- Pivot for one arm of a crawler's folding lifting handle.
- Datum: the outer face of the fixed lug, measured outward along the pivot axis.
- Lug: 5 mm thick, from -5 to 0, bore 6.0 mm.
- Two nylon washers, 6.4 mm bore and 1.6 mm thick, fill 0 to 3.3 mm.
- Handle arm: from 3.4 to 6.4 mm, hole 6.2 mm. It swings 178° by hand.
- Room: 10 mm beyond the arm in use. With the crawler out of the pipe that side is open, so a longer pin can be drawn out there. Behind the lug a flat deck lies 4.3 mm below the axis.
- Load: 135 N across the pin at the arm's middle; 270 N if one side takes the whole snatch.
- It must come out with hand tools when the handle is replaced.
- Wet sewer, hosed down after use.
- 400 a year.

This is a short cantilever: the arm pulls 4.9 mm outside the lug. With all 270 N on one side the moment is 1320 N mm, and a 5.95 mm shank sees 1320 / 20.7 = 64 MPa. Plain 304 carries that and resists sewage.

Turning makes the whole pin from bar in one chucking. A 10.5 mm head, 1.2 mm high, covers the arm's 6.2 mm hole and stands out little. The shank is 0.05 mm under the lug's bore, so it pushes in by hand.

Arm, washers and lug take up 11.4 mm. I start the clip groove 11.5 mm under the head, which leaves 0.1 mm for turning. The groove is 4 mm in diameter and 0.75 mm wide for a stainless DIN 6799 E-clip, which comes off with a screwdriver. It lies behind the lug, outside the bending. A chamfered 1.6 mm end holds the clip and leads the pin in. The fitted clip is up to 9.3 mm across and reaches 4.65 mm from the axis, 0.35 mm more than the deck allows. Push it on from above, with its opening toward the deck. Even so its tips, 3.3 mm apart, can reach √(4.65² - 1.65²) = 4.35 mm and touch the deck. So the deck must get a relief 0.5 mm deep under the clip, which leaves 0.15 mm whichever way the clip turns.

The model, in FreeCAD:

```python
"""Bail pin, the handle's pivot. Origin: the underside of its head, 6.4 mm outside the brief's datum; z points outward."""

import FreeCAD as App
import Part
from FreeCAD import Vector

LEAD = 0.4
HULL_HALF = 35
BAIL_T = 3
BAIL_IN = 38.4
LUG_T = 5
BAIL_PIN_D = 6
BAIL_HEAD_D = 10.5
BAIL_HEAD_H = 1.2
BAIL_GRIP = BAIL_IN + BAIL_T - HULL_HALF + LUG_T + 0.1


def half_section(*points):
    """The face that a turned shape is revolved from: corners (diameter, z); a third number chamfers that corner."""
    places, outline = [Vector(p[0] / 2, 0, p[1]) for p in points], []
    for k, (point, here) in enumerate(zip(points, places)):
        near = (places[k - 1], places[(k + 1) % len(places)])
        outline += [here + (other - here).normalize() * point[2] for other in near] if len(point) > 2 else [here]
    return Part.Face(Part.makePolygon(outline + outline[:1]))


d, groove = BAIL_PIN_D - 0.05, -BAIL_GRIP - 0.75  # groove for DIN 6799 4
profile = half_section((0, BAIL_HEAD_H), (BAIL_HEAD_D, BAIL_HEAD_H, 0.3), (BAIL_HEAD_D, 0), (d, 0), (d, -BAIL_GRIP), (4, -BAIL_GRIP), (4, groove), (d, groove),
                       (d, groove - 1.6, LEAD), (0, groove - 1.6))

result = profile.revolve(Vector(0, 0, 0), Vector(0, 0, 1), 360)
Part.show(result)
```
